- Output shaft of a small gearbox. It turns a three-armed brush that sweeps dirt from room edges to a robot vacuum's mouth.
- 150 rpm; 0.03 N m in use, 0.15 N m at a jam.
- Datum: gearbox plate's inner face, z = 0, toward the floor positive; mm.
- Upper bearing: bore 3.95 in the plate, z −2.5 to 0.
- Lower bearing: PA6 bore, 8.15 at z 11.2 narrowing to 8.0 at z 18.5.
- Driving pinion: PA6, module 0.5, 12 teeth, shift +0.3, axis 13.5 away, z 7.2 to 11.1; reduction 3.5:1. The wheel above it, radius 10.85, fills z 4.2 to 7.2.
- Brush hub: square socket of 5.3, z 19 to 24, held by a 2.2 screw from below so that it can be replaced.
- Grease above, hair and damp below. 50,000 needed a year.

Gear, two journals and square come out of one mould in acetal, which runs well on PA6 in both the mesh and the lower bearing.

The gear has 42 teeth of module 0.5 and is 3.2 mm wide. A jam loads them with 0.15 / 0.0105 = 14 N.

Above the gear, the neighbouring wheel leaves 13.5 − 10.85 = 2.65 mm from the axis. The upper journal is therefore 3.9 mm across and passes with 0.7 mm to spare. The lower one, nearest the brush, is 7.95 mm. Both taper by 0.6 degrees so that they leave the mould, and the lower follows its bore with an even 0.2 mm of play.

A square of 5.2 mm drives the hub. At a jam it is twisted to about 150 / (0.208 × 5.2³) = 5 MPa. The screw's pilot hole runs up 12.9 mm through the square into the journal, which also thins the thick middle.

The model, in CadQuery:

```python
"""Side brush shaft."""

import math
import cadquery as cq

THIN = 2.0
DEEP_DRAFT = 0.6
PILOT = 1.7  # thread-forming screw of 2.2
FLOOR_Z1 = 23


def polar(r, angle):
    return r * math.cos(math.radians(angle)), r * math.sin(math.radians(angle))


SHIFT = 0.3
BACKLASH = 0.14
SWEEP_STAGES = ((0.5, 42), (0.5, 42), (0.5, 42))
SWEEP_CASE = 11.5
SWEEP_Z = FLOOR_Z1 + THIN + SWEEP_CASE


def drafted_disc(d, z0, z1):
    """A disc of diameter d at z0, extruded to z1 and narrowing on its way by the draft."""
    height = abs(z1 - z0)
    end = d / 2 - height * math.tan(math.radians(DEEP_DRAFT))
    way = cq.Vector(0, 0, math.copysign(1, z1 - z0))
    return cq.Workplane(obj=cq.Solid.makeCone(d / 2, end, height, cq.Vector(0, 0, z0), way))


def spur(module, teeth, shift, z0, z1):
    """Involute teeth of 20 degrees, the first on +x."""
    pitch, pressure = module * teeth / 2, math.radians(20)
    base, tip, root = pitch * math.cos(pressure), pitch + module * (1 + shift), pitch - module * (1.25 - shift)

    def half(r):
        roll = math.acos(min(base / r, 1))
        return math.degrees((math.pi / 2 + 2 * shift * math.tan(pressure) - BACKLASH / 2) / teeth + math.tan(pressure) - pressure - math.tan(roll) + roll)

    low = max(base, root)
    flank = (low, (2 * low + tip) / 3, tip)
    profile = cq.Workplane("XY", origin=(0, 0, z0)).moveTo(*polar(low, -half(low)))
    for k in range(teeth):
        a, after = 360 * k / teeth, 360 * (k + 1) / teeth
        up, down = [polar(r, a - half(r)) for r in flank], [polar(r, a + half(r)) for r in flank[::-1]]
        profile = (
            profile.threePointArc(up[1], up[2])
            .lineTo(*down[0])
            .threePointArc(down[1], down[2])
            .lineTo(*polar(root, a + half(low)))
            .lineTo(*polar(root, after - half(low)))
        )
        if k < teeth - 1:
            profile = profile.lineTo(*polar(low, after - half(low)))
    return profile.close().extrude(z1 - z0)


SWEEP_SQUARE_Z = SWEEP_Z - 17.5, SWEEP_Z - 12.5

square = (
    cq.Workplane("XY", origin=(0, 0, SWEEP_SQUARE_Z[0]))
    .rect(5.2, 5.2)
    .extrude(SWEEP_SQUARE_Z[1] - SWEEP_SQUARE_Z[0])
    .edges("|Z")
    .fillet(0.6)
)

gear = (
    spur(*SWEEP_STAGES[2], -SHIFT, 7.9, SWEEP_CASE - 0.4)
    .union(drafted_disc(3.9, 7.9, -THIN))
    .union(drafted_disc(7.95, SWEEP_CASE - 0.4, SWEEP_SQUARE_Z[0]))
    .union(square)
    .cut(drafted_disc(PILOT + 0.1, SWEEP_SQUARE_Z[1], SWEEP_CASE - 0.4))
)

result = gear
```
